Needed: 30,000 a year of the piece that holds a servo motor's rear bearing and carries its encoder. Measure rearward from the frame's rear end. The frame has a 37 mm bore and a 39 mm square outline, whose corners at 135° and 315° are fully rounded to clear the heads of the motor's M4 mounting screws; two M3 tie screws pass 21 mm from the axis at 45° and 225°, and their sealing rings seat at 2.8. The bearing, 19 x 6 mm, lies from −1.4 to 4.6. It brings 32 N radially, 84 N rearward and 24 N forward; two M2 screws, 11.75 mm out at 90° and 270°, draw back a plate in front. The encoder's frame sits at 6.8, on a 14.05 mm bore, with two M2 screws 13.2 mm out at 135° and 315°, and a dowel, 1.95 mm thick and 1.2 mm long, 15.3 mm out at 90°. A 10 mm hub turns inside it. A cover with a 36 mm square inside, rounded at the same two corners, starts at 0.8 on a gasket, and its M2.5 screws sit 17.5 mm out at 60° and 240°, in columns that seat at 6.8. At 0° its rim has a notch up to 6.6, 21.2 mm wide at the mouth and 18.2 mm at the top, where the gasket loops over the metal that takes the cable outlet. On the lead side, at 0°, a cable outlet has two M2 screws at 2.8, 5.2 mm either side of centre; its foot, 14.4 x 4 mm, seats 18.2 mm from the axis. The cores enter through a notch in the frame, 9 mm wide, from −4.5 to −1.5; a rubber tongue fills the notch from there to 0. An earth core needs bare metal on the front, under an M2.5 screw 14 mm out at 185°.

So many faces, screws and levels on one small piece call for a die casting. A380 also carries heat and earth. The spigot, 36.98 mm by 2.6 mm, and the 19.01 mm bearing seat are turned in one clamping, so they are concentric.

The rearward thrust goes into a lip 2.2 mm thick behind the bearing's outer ring, and 3.2 mm at the pilot, with a 12 mm bore, which clears the hub by 1 mm. The inner face lies at −1.2, so the bearing stands 0.2 mm proud and the plate clamps the ring, not the bracket. A plinth 35.7 mm across centres the cover, and a round drum above it carries the encoder's platform with a 14 mm pilot.

On the lead side a wedge 5.8 mm high gives the outlet's screws metal to bite in. The spigot is cut back there to a height of 1.5 mm, over a width of 9 mm, for the cores. Pockets round the bearing remove thick sections and leave ribs at the screws.

CAD program (CadQuery, mm):

```python
"""Rear bracket. A plug in the frame's bore, with ears for the tie screws; z = 0 is the face that meets the frame, and +x is the lead side.
Sizes that end in _Z, and the outlet's z, are measured from the motor's mounting face, 60.7 in front of z = 0, unless their comment names another."""

import math
import cadquery as cq

MOUNT_ANGLES = (135, 315)
BODY, CORNER_R = 39, 4
HEAD_ROOM = 0.2  # between the round corners and the heads of the M4 mounting screws
BRACKET_Z = 60.7
LEAD_IN = 0.3
CAST_DRAFT = 1.5
CORE_DRAFT = 3
CAST_R = 0.6
REAR_BEARING, REAR_BEARING_Z = (6, 19, 6, 10.2), 59.3  # 626
SEAT_FIT = 0.01
CORE_D = 37
SPIGOT_BORE = 34
SPIGOT_PLAY = 0.02
TIE_PCD = 42
TIE_ANGLES = (45, 225)
TIE_HOLE_D = 3.4
TIE_SEAT_Z = 63.5
NOTCH_W = 9
REAR_SPIGOT_H, INNER_FACE_Z, PLATFORM_Z, PLINTH, DRUM_D = 2.6, 59.5, 67.5, 35.7, 35.1
REAR_POCKET_R, REAR_POCKET_W, REAR_WEB = 13.4, 4.6, 2.2
REAR_POCKET_ARCS, REAR_POCKET_ROUNDS = ((40, 66), (208, 248)), ((0, REAR_POCKET_W), (113, 4), (159, REAR_POCKET_W), (292, 4))  # from and to; angle and diameter
LIP_Z = REAR_BEARING_Z + REAR_BEARING[2]
LIP_D, ENCODER_PILOT_D, ENCODER_PILOT_H = 12, 14, 1
LUG_FOOT, LUG_TOP, LUG_H, LUG_X = 20, 17, 5.8, 12.4
RETAINER_PCD = 23.5
RETAINER_ANGLES = (90, 270)
EARTH_R = 14
EARTH_ANGLE = 185
M2_CLEAR = 2.4
PITCH = {2: 0.4, 2.5: 0.45, 3: 0.5}  # every blind thread is tapped 3.5 pitches or more past its screw's tip
CARRIER_PCD = 26.4
CARRIER_ANGLES = (135, 315)
DOWEL_AT = (0, 15.3)
DOWEL_D = 2
DOWEL_H = 1.2
COVER_PCD, COVER_ANGLES = 35, (60, 240)
COVER_BOSS_D = 4.7
OUTLET_SCREW_Z, OUTLET_SCREW_Y = 17.5, (-5.2, 5.2)  # from the outlet's front
FOOT_H = 2.6
FOOT_SEAT_W = 4.2
WINDOW_END_Z = 13.2  # from the outlet's front
POWER = dict(z=46, base=20.8)


def polar(radius, angle):
    return radius * math.cos(math.radians(angle)), radius * math.sin(math.radians(angle))


def on_circle(pcd, angles):
    return [polar(pcd / 2, angle) for angle in angles]


def rise(run, angle):
    return run * math.tan(math.radians(angle))


def level(z):
    return cq.Workplane("XY", origin=(0, 0, z))


def turned(points):
    """A closed outline, turned about the z axis; its points are (radius, z)."""
    return cq.Workplane("XZ").polyline(points).close().revolve(360, (0, 0, 0), (0, 1, 0))


def body_outline(across, ease=0):
    """The body's section: square at the tie screws, and fully round, less ease, behind the mounting holes."""
    half = across / 2
    straight = BODY / 2 - CORNER_R
    return (
        level(0)
        .moveTo(half, 0)
        .lineTo(half, straight)
        .tangentArcPoint((straight, half), relative=False)
        .lineTo(0, half)
        .threePointArc(polar(half - ease, MOUNT_ANGLES[0]), (-half, 0))
        .lineTo(-half, -straight)
        .tangentArcPoint((-straight, -half), relative=False)
        .lineTo(0, -half)
        .threePointArc(polar(half - ease, MOUNT_ANGLES[1]), (half, 0))
        .close()
    )


def blind_hole(d, deep):
    """A tapped hole from z = 0 downward, with the tap drill's run-out and point."""
    core, end = (d - PITCH[d]) / 2, -deep - 1.6 * PITCH[d]
    return turned([(0, 0), (d / 2, 0), (d / 2, -deep), (core, -deep), (core, end), (0, end - rise(core, 20))])


def facing(point, way):
    """A place on a face that looks that way."""
    return cq.Location(cq.Plane(origin=point, normal=way))


def lug_shape():
    """The wedge on the cable side, which stands on the gasket face and takes the power outlet's screws."""
    foot, top = LUG_FOOT / 2, LUG_TOP / 2
    return (
        cq.Workplane("YZ", origin=(LUG_X, 0, 0))
        .polyline([(-foot, 0), (foot, 0), (top, LUG_H), (-top, LUG_H)])
        .close()
        .extrude(BODY / 2)
    )


def rear_pockets():
    """What is cored out round the rear bearing; ribs stay for the screws."""
    pockets = level(INNER_FACE_Z - BRACKET_Z)
    inner, outer = REAR_POCKET_R - REAR_POCKET_W / 2, REAR_POCKET_R + REAR_POCKET_W / 2
    for start, end in REAR_POCKET_ARCS:
        middle = (start + end) / 2
        (x0, y0), (x1, y1) = polar(REAR_POCKET_R, start), polar(REAR_POCKET_R, end)
        dx0, dy0 = polar(REAR_POCKET_W / 2, start - 90)
        dx1, dy1 = polar(REAR_POCKET_W / 2, end + 90)
        pockets = (
            pockets.moveTo(*polar(outer, start))
            .threePointArc(polar(outer, middle), polar(outer, end))
            .threePointArc((x1 + dx1, y1 + dy1), polar(inner, end))
            .threePointArc(polar(inner, middle), polar(inner, start))
            .threePointArc((x0 + dx0, y0 + dy0), polar(outer, start))
            .close()
        )
    for angle, d in REAR_POCKET_ROUNDS:
        pockets = pockets.pushPoints([polar(REAR_POCKET_R, angle)]).circle(d / 2)
    return pockets.extrude(PLATFORM_Z - REAR_WEB - INNER_FACE_Z, taper=CORE_DRAFT).edges(">Z").fillet(CAST_R)


def lead_gap():
    """Where the leads pass the spigot; the spigot's root stays, and backs the rubber tongue in the frame's notch."""
    z = POWER["z"] + WINDOW_END_Z - BRACKET_Z
    return level(z - REAR_SPIGOT_H).center(BODY / 2, 0).rect(NOTCH_W, NOTCH_W).extrude(REAR_SPIGOT_H)


def bracket_body():
    """Behind the joint face: the lug, a plinth that centres the cover, and the drum with the cover's bosses."""
    top, plinth = PLATFORM_Z - BRACKET_Z, TIE_SEAT_Z - BRACKET_Z
    drum = level(plinth).circle(DRUM_D / 2).extrude(top - plinth, taper=CAST_DRAFT)
    bosses = (
        level(plinth)
        .pushPoints(on_circle(COVER_PCD, COVER_ANGLES))
        .circle(COVER_BOSS_D / 2)
        .extrude(top - plinth, taper=CAST_DRAFT)
    )
    return (
        body_outline(BODY, HEAD_ROOM)
        .extrude(top, taper=CAST_DRAFT)
        .intersect(lug_shape())
        .union(body_outline(PLINTH).extrude(plinth, taper=CAST_DRAFT))
        .union(drum)
        .union(bosses)
    )


BRACKET_TAPS = {  # thread, depth, the way that its face looks, places
    "earth": (2.5, 6.2, (0, 0, -1), [(*polar(EARTH_R, EARTH_ANGLE), INNER_FACE_Z - BRACKET_Z)]),
    "encoder": (2, 6, (0, 0, 1), [(x, y, PLATFORM_Z - BRACKET_Z) for x, y in on_circle(CARRIER_PCD, CARRIER_ANGLES)]),
    "cover": (2.5, 5.7, (0, 0, 1), [(x, y, PLATFORM_Z - BRACKET_Z) for x, y in on_circle(COVER_PCD, COVER_ANGLES)]),
    "outlet": (2, 6.2, (1, 0, 0), [(POWER["base"] - FOOT_H, y, POWER["z"] + OUTLET_SCREW_Z - BRACKET_Z) for y in OUTLET_SCREW_Y]),
}

top, hub, plinth = PLATFORM_Z - BRACKET_Z, INNER_FACE_Z - BRACKET_Z, TIE_SEAT_Z - BRACKET_Z
spigot, seat, pilot = (CORE_D - SPIGOT_PLAY) / 2, (REAR_BEARING[1] + SEAT_FIT) / 2, ENCODER_PILOT_D / 2
lip, end = LIP_Z - BRACKET_Z, top + ENCODER_PILOT_H
bracket = (
    bracket_body()
    .union(turned([(0, top), (pilot, top), (pilot, end - LEAD_IN), (pilot - LEAD_IN, end), (0, end)]))
    .union(turned([(0, 0), (spigot, 0), (spigot, LEAD_IN - REAR_SPIGOT_H), (spigot - LEAD_IN, -REAR_SPIGOT_H), (0, -REAR_SPIGOT_H)]))
    .cut(turned([(0, -REAR_SPIGOT_H), (SPIGOT_BORE / 2, -REAR_SPIGOT_H), (SPIGOT_BORE / 2, hub), (seat + LEAD_IN, hub), (seat, hub + LEAD_IN),
                 (seat, lip), (LIP_D / 2, lip), (LIP_D / 2, end), (0, end)]))
    .cut(lead_gap())
    .cut(rear_pockets())
    .cut(level(0).pushPoints(on_circle(TIE_PCD, TIE_ANGLES)).circle(TIE_HOLE_D / 2).extrude(plinth))
    .cut(level(-REAR_SPIGOT_H).pushPoints(on_circle(RETAINER_PCD, RETAINER_ANGLES)).circle(M2_CLEAR / 2).extrude(end + REAR_SPIGOT_H))
    .cut(level(top).pushPoints([DOWEL_AT]).circle(DOWEL_D / 2).extrude(-(DOWEL_H + LEAD_IN)))
)
for d, deep, way, points in BRACKET_TAPS.values():
    for point in points:
        bracket = bracket.cut(blind_hole(d, deep).val().moved(facing(point, way)))

# an outlet's foot has its seat round both screws
x, _, z = BRACKET_TAPS["outlet"][3][0]
foot_seat = (
    cq.Workplane("YZ", origin=(x, 0, z))
    .slot2D(OUTLET_SCREW_Y[1] - OUTLET_SCREW_Y[0] + FOOT_SEAT_W, FOOT_SEAT_W)
    .extrude(FOOT_H)
)

result = bracket.cut(foot_seat)
```
